This is the core of a hose-side coolant coupling. Depths run from its mouth.

- **Plug:** nose 11.07 mm, then a 35° ramp 16.1 mm behind its face up to a 15.4 mm ridge. The face locks at 27.2 mm and must stop at 27.8.
- **Balls:** four of 3 mm at 5.5 mm; four of 3.5 mm at 3 mm, which also run 2.7 mm back. Seated, they reach in to radii of 7.04 and 6.90 mm.
- **Outer sleeve:** bore 20.2 mm, narrowing at 30° from 9 mm to its stop at 10.5 mm. Its front edge moves from 0.3 to 3.9. Behind it, a spring of 16.4 mm bore.
- **Valve sleeve:** front 11.07 mm, 12.3 mm flange stopping at 20.2, skirt 12.64 mm.
- **Seal:** 11 × 1.5 mm O-ring centred at 17.95.
- **Housing:** M16 × 1 from 25.5 to 42.5, then a 14.6 mm bore with an O-ring; clamps a plate at 49. Tightened to 5 N m.

Glycol coolant, 20.7 bar; 237 N on the 3 mm balls. 50,000 a year.

The body has to guide the nose, cage two rows of balls and carry the valve, all on one axis. I turn it from stainless 303 bar, drill the round pockets and mill the slots.

Each pocket narrows to a lip 0.25 mm thick. Throats of 2.8 and 3.25 mm let the balls reach in as asked without falling through. The slots' throats taper towards the rear, so the balls run back down to their front seats.

The bore steps from a 15.5 mm mouth down a 35° cone, which stops the plug, to 11.35 mm. That rights a tilted nose before it enters the 11.14 mm guide. The seal groove is 13.6 mm across, for 16% squeeze.

Behind the head a 16 mm neck leaves room for the spring. The spigot is 14.5 mm over a 12.7 mm well; its 0.9 mm wall sees 2.07 × 6.35/0.9 = 15 MPa. Two flats 18 mm apart, 0.9 to 3.1 mm from the mouth, take a thin spanner once the sleeve is drawn back.

The model, in CadQuery:

```python
"""Socket body."""

from math import acos, cos, degrees, radians, sin, tan
import cadquery as cq

NOSE_D = 11.07
NOSE_L = 16.1
GUIDE_D = 11.14
STROKE, OVERTRAVEL = 10.4, 0.6
MOUTH_D = 15.5
RAMP = 35
PLAY, RUNNING, EDGE, BREAK = 0.1, 0.06, 0.3, 0.1
DRILL_POINT = 118
LEAD, LEAD_IN = 0.2, 30  # depth of the lead-in cones; angle of the one at the guide's rear and of the outer sleeve's taper
BALLS = 4  # in each row
LOCK_ROW, TRIP_ROW = (3, 2.8, 5.5, 45), (3.5, 3.25, 3, 0)  # ball, throat, depth, angle of the first
BALL_SEAT_R = MOUTH_D / 2 + 0.25  # top of the lips that keep the balls from falling through into the bore
TRIP_RUN, TAIL_AT, TAIL_D = 2.7, 2.3, 2.6  # the trip balls' throats are drawn out to a taper, down which they run home
LAND_D = 20.2
LAND_END = 9
LIP_R, CAGE_D, CAGE_L = 0.5, LAND_D - RUNNING, 10.5
FLATS_AF, FLATS_AT, FLATS_W, FLATS_ANGLE = 18, 0.9, 2.2, 135  # for a thin spanner, with the sleeve drawn back
NECK_D = 16
NECK_END = 42.5
SPIGOT_D, BODY_L, GUIDE_END, WELL_D = 14.5, 49, 20.2, 12.7
ENTRY_D, ENTRY_END, GUIDE_AT = 11.35, 15.4, 16  # a wider bore rights a tilted nose before it meets the guide
FACE_AT = 16.8
MAIN_GROOVE = (13.6, 17, 1.9)


def run(d0, d1, angle=45):
    """Length of a cone between two diameters, at an angle to its axis."""
    return abs(d1 - d0) / 2 / tan(radians(angle))


FULL_DEPTH = FACE_AT + STROKE + OVERTRAVEL
CONE_END = FULL_DEPTH - NOSE_L - run(NOSE_D, ENTRY_D, RAMP)
LEAD_L = run(0, 2 * LEAD, LEAD_IN)
BODY_FRONT = [(MOUTH_D + 2 * LEAD, 0), (CAGE_D, 0)]
TAIL_ANGLE = degrees(acos((TRIP_ROW[1] - TAIL_D) / 2 / TAIL_AT))
CAGE_TAPER = 2 * (CAGE_L - LAND_END) * tan(radians(LEAD_IN))
BODY_REAR = [
    (CAGE_D, LAND_END - EDGE), (CAGE_D - CAGE_TAPER - EDGE, CAGE_L), (NECK_D, CAGE_L),
    (NECK_D, NECK_END - run(SPIGOT_D, NECK_D)), (SPIGOT_D, NECK_END),
    (SPIGOT_D, BODY_L - run(0, 2 * EDGE, 20)), (SPIGOT_D - 2 * EDGE, BODY_L)]
BODY_BORE = [
    (MOUTH_D, LEAD), (MOUTH_D, CONE_END - run(ENTRY_D, MOUTH_D, RAMP)), (ENTRY_D, CONE_END), (ENTRY_D, ENTRY_END), (GUIDE_D, GUIDE_AT)]
BODY_WELL = [
    (GUIDE_D, GUIDE_END - LEAD_L), (GUIDE_D + 2 * LEAD, GUIDE_END), (WELL_D, GUIDE_END), (WELL_D, BODY_L - EDGE), (WELL_D + 2 * BREAK, BODY_L)]


def turned(corners):
    """Turned piece, from the diameters and heights of its half section."""
    return (
        cq.Workplane("XZ")
        .polyline([(d / 2, z) for d, z in corners])
        .close()
        .revolve(360, (0, 0, 0), (0, 1, 0))
    )


def groove(root, start, width, mouth):
    return turned([(root, start), (mouth, start), (mouth, start + width), (root, start + width)])


def ball_planes(row):
    """One plane on the axis for each ball of a row, with z along its pocket."""
    *_, depth, first = row
    turns = [radians(first + 360 * k / BALLS) for k in range(BALLS)]
    return [cq.Plane(origin=(0, 0, depth), xDir=(0, 0, 1), normal=(cos(a), sin(a), 0)) for a in turns]


def lock_pocket():
    wide, throat = LOCK_ROW[0] + PLAY, LOCK_ROW[1]
    return turned([(0, GUIDE_D / 2), (throat, GUIDE_D / 2), (throat, BALL_SEAT_R),
                   (wide, BALL_SEAT_R + run(throat, wide, DRILL_POINT / 2)), (wide, LAND_D / 2), (0, LAND_D / 2)])


def trip_slot():
    wide, throat = TRIP_ROW[0] + PLAY, TRIP_ROW[1]
    c, s = cos(radians(TAIL_ANGLE)), sin(radians(TAIL_ANGLE))
    seat_r, tail_r = throat / 2, TAIL_D / 2
    seat = cq.Workplane("XY").workplane(offset=BALL_SEAT_R)
    slot = seat.center(TRIP_RUN / 2, 0).slot2D(TRIP_RUN + wide, wide).extrude(wide)
    tapered_throat = (
        cq.Workplane("XY")
        .workplane(offset=BALL_SEAT_R)
        .moveTo(seat_r * c, seat_r * s)
        .threePointArc((-seat_r, 0), (seat_r * c, -seat_r * s))
        .lineTo(TAIL_AT + tail_r * c, -tail_r * s)
        .threePointArc((TAIL_AT + tail_r, 0), (TAIL_AT + tail_r * c, tail_r * s))
        .close()
        .extrude(-wide)
    )
    return slot.union(tapered_throat)


pockets = {LOCK_ROW: lock_pocket(), TRIP_ROW: trip_slot()}
body = (
    turned(BODY_FRONT + BODY_REAR + BODY_WELL[::-1] + BODY_BORE[::-1])
    .faces("<Z")
    .edges(cq.selectors.RadiusNthSelector(-1))
    .fillet(LIP_R)
    .cut(groove(*MAIN_GROOVE, GUIDE_D))
)
for row, pocket in pockets.items():
    for plane in ball_planes(row):
        body = body.cut(cq.Workplane(obj=pocket.val().moved(plane.location)))

flats = (
    cq.Workplane("XY")
    .workplane(offset=FLATS_AT)
    .transformed(rotate=(0, 0, FLATS_ANGLE))
    .pushPoints([((FLATS_AF + CAGE_D) / 2, 0), (-(FLATS_AF + CAGE_D) / 2, 0)])
    .rect(CAGE_D, CAGE_D)
    .extrude(FLATS_W)
)

result = body.cut(flats)
```
